This part is the rear end face and near-side bearing arm of a crawling robot's joint module. We need 300 a year, for classrooms.

Datum: the joint axis, along Y; X forward, Z up.
- The next module bolts on at x = -36, over y ±26 and z -33 to 19, with M3 screws at y ±16, z 14 and -28. At a quarter turn they fall at y ±21, z 9 and -23, with no room for nuts. Its end face has a cross-shaped opening about y 0, z -7, 30 mm wide by 20 high and 20 wide by 40 high, in which screw heads and the servo's corner may stand.
- A 7.3 mm bush turns on the axis, between y = -26 and -23. The moving arm starts at y = -23.
- The servo's bracket, y 7 to 9, lies against x = -34. It has tenons at z -19 to -2 and -28 to -23, and M3 threads at z 4.5, y 1 and -6.
- The servo's corner reaches x = -36.4 within y 4.6 to 14, z -17.2 to -9.4.
- An 8.4 x 3 mm plug must pass through.

The bush presses with up to 12 N, and the bracket twists with up to 0.6 N m about Y.

An end face and an arm at right angles make an L, so one fold does it: 2 mm 5052 aluminium, laser cut, bent and painted.

The arm tapers from the full height to a 20 mm boss, with a window between bars 7.5 mm wide. The bush's hole is 7.5 mm, which gives 0.2 mm of running play. It is reamed after folding, in a jig that locates on the end face and the tenon slots, because the fold's scatter would otherwise put the bush out of line with the servo. On 2 mm of sheet, 12 N is 12 / (7.3 x 2) = 0.8 MPa.

An 11 mm square window clears the servo's corner, and a 10 x 20 mm one passes the plug. The quarter-turn holes are tapped M3, also after folding, since two of them run into the bend. A ring of six 2.2 mm holes surrounds the bush. How the pierced end plate takes the bracket's twist is to be tested.

CAD program (FreeCAD, mm):

```python
"""Pivot plate."""

import math
import FreeCAD as App
import Part
from FreeCAD import Vector

SECTION = 52
PITCH = 72
SHEET = 2
BEND_R = 2  # inside
CORNER_R = 2
PIVOT_RISE = 7  # the axis lies above the middle of the section, which leaves room for the slanted servo
HALF = PITCH / 2
SIDE = SECTION / 2
TOP, BOTTOM = SIDE - PIVOT_RISE, -SIDE - PIVOT_RISE
FOLD = SHEET + BEND_R  # from the outer face of a wall to where its bend ends
ARM_ROOT = HALF - FOLD
BOSS_R = 10
ARM_BAR = 7.5
WINDOW_X = 25
WINDOW_R = 1
CENTRE_HOLE = 7.5
RING_R = 7
RING_HOLE = 2.2
RING = range(0, 360, 60)
M3_CLEAR = 3.4
COUPLING_WIDE, COUPLING_HIGH = 32, 42
LEAD_WINDOW, LEAD_WINDOW_AT = (10, 20), (-10, -11)  # in the body's end plate, for a servo plug
LUG_WINDOW, LUG_WINDOW_Z = 11, -14  # square, in the body's end plate, for the corner of the servo's far lug and its screw
SERVO_Y = 9  # the lugs' seat
FLANGE_SCREWS = [(1, 4.5), (-6, 4.5)]  # Y, Z: clearance holes for the M3 screws into the servo's bracket; their heads lie in the cross-shaped opening of the next module
TENONS = [(-19, -2), (-28, -23)]  # from and to in Z: they stand in slots of the end plate, and put the servo in line with the centre hole
TENON_PLAY = 0.2
M3 = 3


def sin(angle):
    return math.sin(math.radians(angle))


def cos(angle):
    return math.cos(math.radians(angle))


def side_hole(x, z, diameter):
    """A drill through the side wall."""
    return Part.makeCylinder(diameter / 2, SHEET, Vector(x, -SIDE, z), Vector(0, 1, 0))


def end_hole(y, z, diameter, depth=SHEET):
    """A drill into the end plate, from its outer face."""
    return Part.makeCylinder(diameter / 2, depth, Vector(-HALF, y, z), Vector(1, 0, 0))


def end_block(y, z, wide, high, radius=0):
    """A block as thick as the end plate, centred on Y and Z, with rounded corners."""
    block = Part.makeBox(SHEET, wide, high, Vector(-HALF, y - wide / 2, z - high / 2))
    if radius:
        corners = [e for e in block.Edges if abs(e.CenterOfMass.x + HALF - SHEET / 2) < 0.01]
        block = block.makeFillet(radius, corners)
    return block


COUPLING_HOLES = [(y * COUPLING_WIDE / 2, z * COUPLING_HIGH / 2 - PIVOT_RISE) for z in (-1, 1) for y in (-1, 1)]
QUARTER_HOLES = [(y * COUPLING_HIGH / 2, z * COUPLING_WIDE / 2 - PIVOT_RISE) for z in (-1, 1) for y in (-1, 1)]


def make_arm(way, ring):
    """An arm in X and Z, from its bend to the boss. way: the side of the axis on which its root lies, -1 for -X, as here, or 1 for +X. ring: the angles of its small holes."""
    corners = []
    for z, turn in ((TOP, way), (BOTTOM, -way)):
        angle = math.degrees(math.atan2(z, way * ARM_ROOT)) + turn * math.degrees(math.acos(BOSS_R / math.hypot(ARM_ROOT, z)))
        corners.append((Vector(way * ARM_ROOT, -SIDE, z), Vector(BOSS_R * cos(angle), -SIDE, BOSS_R * sin(angle)), angle))
    (top, top_touch, top_angle), (low, low_touch, low_angle) = corners
    thickness = Vector(0, SHEET, 0)

    window = [Vector(way * x, -SIDE, (BOSS_R - ARM_BAR - way * x * cos(angle)) / sin(angle)) for x, angle in ((WINDOW_X, top_angle), (0, top_angle), (0, low_angle), (WINDOW_X, low_angle))]
    opening = Part.Face(Part.makePolygon(window + window[:1])).extrude(thickness)
    opening = opening.cut(side_hole(0, 0, 2 * BOSS_R))
    window_corners = [e for e in opening.Edges if abs(e.CenterOfMass.y + SIDE - SHEET / 2) < 0.01 and abs(e.CenterOfMass.z) > 1]
    opening = opening.makeFillet(WINDOW_R, window_corners)

    boss = Part.Arc(low_touch, Vector(-way * BOSS_R, -SIDE, 0), top_touch).toShape()
    outline = Part.Wire(Part.makePolygon([top_touch, top, low, low_touch]).Edges + [boss])
    arm = Part.Face(outline).extrude(thickness)
    holes = [side_hole(way * RING_R * cos(angle), RING_R * sin(angle), RING_HOLE) for angle in ring]
    return arm.cut([opening] + holes)


def make_body_end():
    """The body's end plate in Y and Z, from its bend to its free edge."""
    end = end_block(FOLD / 2, -PIVOT_RISE, SECTION - FOLD, SECTION)
    free_corners = [e for e in end.Edges if abs(e.CenterOfMass.x + HALF - SHEET / 2) < 0.01 and e.CenterOfMass.y > SIDE - 0.01]
    end = end.makeFillet(CORNER_R, free_corners)
    end = end.cut(end_block(*LEAD_WINDOW_AT, *LEAD_WINDOW, CORNER_R))
    end = end.cut(end_block(SERVO_Y, LUG_WINDOW_Z, LUG_WINDOW, LUG_WINDOW, CORNER_R / 2))
    for low, high in TENONS:
        end = end.cut(end_block(SERVO_Y - SHEET / 2, (low + high) / 2, SHEET + TENON_PLAY, high - low + TENON_PLAY))
    return end.cut([end_hole(y, z, M3_CLEAR) for y, z in COUPLING_HOLES + FLANGE_SCREWS])


def bend_section(centre, x_way, y_way):
    """The section of a square bend: the quarter of a ring that lies toward x_way and y_way."""
    def arc_points(radius):
        return [centre + Vector(x_way * radius * cos(angle), y_way * radius * sin(angle), 0) for angle in (0, 45, 90)]

    outer, inner = arc_points(FOLD), arc_points(BEND_R)
    return Part.Face(Part.Wire([
        Part.Arc(*outer).toShape(),
        Part.LineSegment(outer[2], inner[2]).toShape(),
        Part.Arc(*inner[::-1]).toShape(),
        Part.LineSegment(inner[0], outer[0]).toShape(),
    ]))


body_end = make_body_end()
bend = bend_section(Vector(-ARM_ROOT, FOLD - SIDE, BOTTOM), -1, -1).extrude(Vector(0, 0, SECTION))
arm = make_arm(-1, RING)

plate = body_end.multiFuse([bend, arm]).removeSplitter()
plate = plate.cut(side_hole(0, 0, CENTRE_HOLE))
plate = plate.cut([end_hole(y, z, M3, FOLD) for y, z in QUARTER_HOLES])

result = plate.removeSplitter()
Part.show(result)
```
